A robot arm keeps its tool level through two rods that meet at the elbow. I need the link between them. It turns freely on the elbow's axis, on two 40 x 68 x 19 tapered roller bearings with a 72 mm shaft seal on the inside and a pressed-in 72 mm cap on the outside; the hub has 70 mm of width. Seen from the side, the rear rod's pivot lies 300 mm from the hub, 30° above level to the rear. The front rod's lies 270 mm away, 40° above level to the front. The rods' eyes are 70 mm wide and centred 61 mm to either side of your mid-plane, rear rod outside, front rod inside. Each turns on a steel pin with a 45 mm shank that is pressed into your piece and held by a 60 mm washer on the boss's far face. At rated load the rods push or pull with 3.4 kN (rear) and 3.8 kN (front), a moment of 350 N m. Dusty and damp; 300 a year.

Three parallel bores, joined by arms at odd angles, suit a casting. At 300 a year a sand pattern pays, and ductile iron stands the reversing load.

The hub is 70 mm wide and 124 mm across. Its cored bore gets two cup seats with a 61 mm shoulder between them, and a 72 mm seat at each face, for the seal and the cap. The rods leave 26 mm on either side of the mid-plane at the pins. The bosses there are 46 mm thick, so 3 mm stays free beside each eye.

Two arms, 44 mm wide and 34 mm thick, run from the hub to the bosses. A third bar closes the triangle, so the rods' forces pass partly straight between the pins. Even if one arm took the whole 350 N m, it would see 350,000 / 10,970 = 32 MPa. The front rod's 61 mm offset adds at most 3,800 × 61 / 8,480 = 27 MPa.

Four 6.6 mm holes in the arms screw the casting to its fixture. Their mouths are countersunk, because they stay open.

The model, in CadQuery:

```python
"""Triangle. The origin is the middle of the hub; X points to the rear, Y up, and Z outward, to the rear rod's side."""

from math import cos, hypot, radians, sin, tan
import cadquery as cq

REAR_LINK, REAR_ANGLE = 300, 30
FRONT_LINK, FRONT_ANGLE = 270, 140
DRAFT = 1.5
STOCK = 3
LEAD = 0.8
EDGE, EDGE_TIP = 0.5, 0.3  # cut edges that a hand meets are broken so far, on cast outlines by LEAD; the cutter's tip runs so far past them
CUP_FIT = 0.04
CLEAR = {3: 3.4, 4: 4.5, 5: 5.5, 6: 6.6, 8: 9, 10: 11, 12: 13.5, 16: 17.5, 20: 22}
OUTER, WIDTH, SEAL, SEAL_W, SHOULDER, INSET = 68, 19, 72, 8, 61, 13  # 32008, seal 50 x 72 x 8
EYE_HALF = 35
SHANK_D = 45
LUG_T = 46
TRIANGLE_HALF = LUG_T / 2
TRIANGLE_ARM_HALF = 17
TRIANGLE_HUB_R = 62
TRIANGLE_BOSS_R = 45


def polar(r, angle):
    return r * cos(radians(angle)), r * sin(radians(angle))


def up(z, x=0, y=0):
    return cq.Workplane(cq.Plane((x, y, z), (1, 0, 0), (0, 0, 1)))


def down(z, x=0, y=0):
    return cq.Workplane(cq.Plane((x, y, z), (1, 0, 0), (0, 0, -1)))


def lean(height):
    return abs(height) * tan(radians(DRAFT))


def turned(profile):
    """Revolves a half section of (radius, z) corners about the Z axis."""
    return cq.Workplane("XZ").polyline(profile).close().revolve(360, (0, 0), (0, 1))


def boss(r, half, edge):
    """A cast round, drafted both ways from the XY plane, which is its parting."""
    tip = r - lean(half)
    return (
        turned([(0, -half), (tip, -half), (r, 0), (tip, half), (0, half)])
        .faces("|Z").edges().fillet(edge)
    )


def slab(a, b, half):
    """A cast plate from a to b, drafted both ways from the XY plane, with rounded rims."""
    way = cq.Vector(*b) - cq.Vector(*a)
    upper = (
        cq.Workplane(cq.Plane((*a, 0), way, (0, 0, 1)))
        .moveTo(way.Length / 2, 0)
        .rect(way.Length, 44)
        .extrude(half, taper=DRAFT)
        .faces(">Z").edges().fillet(6)
    )
    return upper.union(upper.mirror("XY"))


def on_hub(p):
    return (TRIANGLE_HUB_R - 0.6 < hypot(p.x, p.y) < TRIANGLE_HUB_R + 0.1
            and abs(p.z) < TRIANGLE_ARM_HALF + 0.1)


def hub_seam(edge):
    """The seam between the hub and the arms, without the hub's parting line."""
    return on_hub(edge.startPoint()) and on_hub(edge.endPoint()) and abs(edge.Center().z) > 1


rear, front = TRIANGLE_PINS = [polar(REAR_LINK, REAR_ANGLE), polar(FRONT_LINK, FRONT_ANGLE)]

# casting
body = (
    slab((0, 0), rear, TRIANGLE_ARM_HALF)
    .union(slab((0, 0), front, TRIANGLE_ARM_HALF))
    .union(slab(rear, front, 15))
    .union(boss(TRIANGLE_HUB_R, EYE_HALF + STOCK, 6))
)
body = body.edges().filter(hub_seam).fillet(8)
for x, y in TRIANGLE_PINS:
    body = body.union(boss(TRIANGLE_BOSS_R, TRIANGLE_HALF + STOCK, 4).translate((x, y, 0)))

# Both faces of the bearing eye, with a seal seat and a cup seat in each and a shoulder between the cups.
cup_r, cup_z = (OUTER - CUP_FIT) / 2, EYE_HALF - INSET - WIDTH
seal_r, seal_z = SEAL / 2, EYE_HALF - SEAL_W - 2
eye = turned([
    (0, -1), (SHOULDER / 2, -1), (SHOULDER / 2, cup_z),
    (cup_r, cup_z), (cup_r, seal_z),
    (seal_r, seal_z), (seal_r, EYE_HALF - LEAD), (seal_r + LEAD, EYE_HALF),
    (TRIANGLE_HUB_R + 1, EYE_HALF), (TRIANGLE_HUB_R + 1, EYE_HALF + STOCK + 2), (0, EYE_HALF + STOCK + 2),
])
body = body.cut(eye).cut(eye.mirror("XY"))

# pin bosses and washer seats, faced and with broken rims
rim_r = TRIANGLE_BOSS_R - lean(TRIANGLE_HALF)
facing = turned([
    (0, TRIANGLE_HALF), (rim_r - LEAD, TRIANGLE_HALF),
    (rim_r + EDGE_TIP, TRIANGLE_HALF - LEAD - EDGE_TIP),
    (rim_r + EDGE_TIP, TRIANGLE_HALF + STOCK + 2), (0, TRIANGLE_HALF + STOCK + 2),
])
for x, y in TRIANGLE_PINS:
    body = body.cut(facing.translate((x, y, 0))).cut(facing.mirror("XY").translate((x, y, 0)))

# rod pins
for plane in (up(TRIANGLE_HALF, *rear), down(-TRIANGLE_HALF, *front)):
    body = body.copyWorkplane(plane).pushPoints([(0, 0)]).cskHole(SHANK_D, SHANK_D + 2 * LEAD, 90)

# Through holes by which a casting is screwed to its milling fixture
spots = [polar(r, angle) for r in (110, 180) for angle in (REAR_ANGLE, FRONT_ANGLE)]
body = (
    body.copyWorkplane(up(TRIANGLE_ARM_HALF))
    .pushPoints(spots)
    .cskHole(CLEAR[6], CLEAR[6] + 2 * EDGE, 90)
    .copyWorkplane(down(-TRIANGLE_ARM_HALF))
    .pushPoints([(x, -y) for x, y in spots])
    .cskHole(CLEAR[6], CLEAR[6] + 2 * EDGE, 90)
)

result = body
```
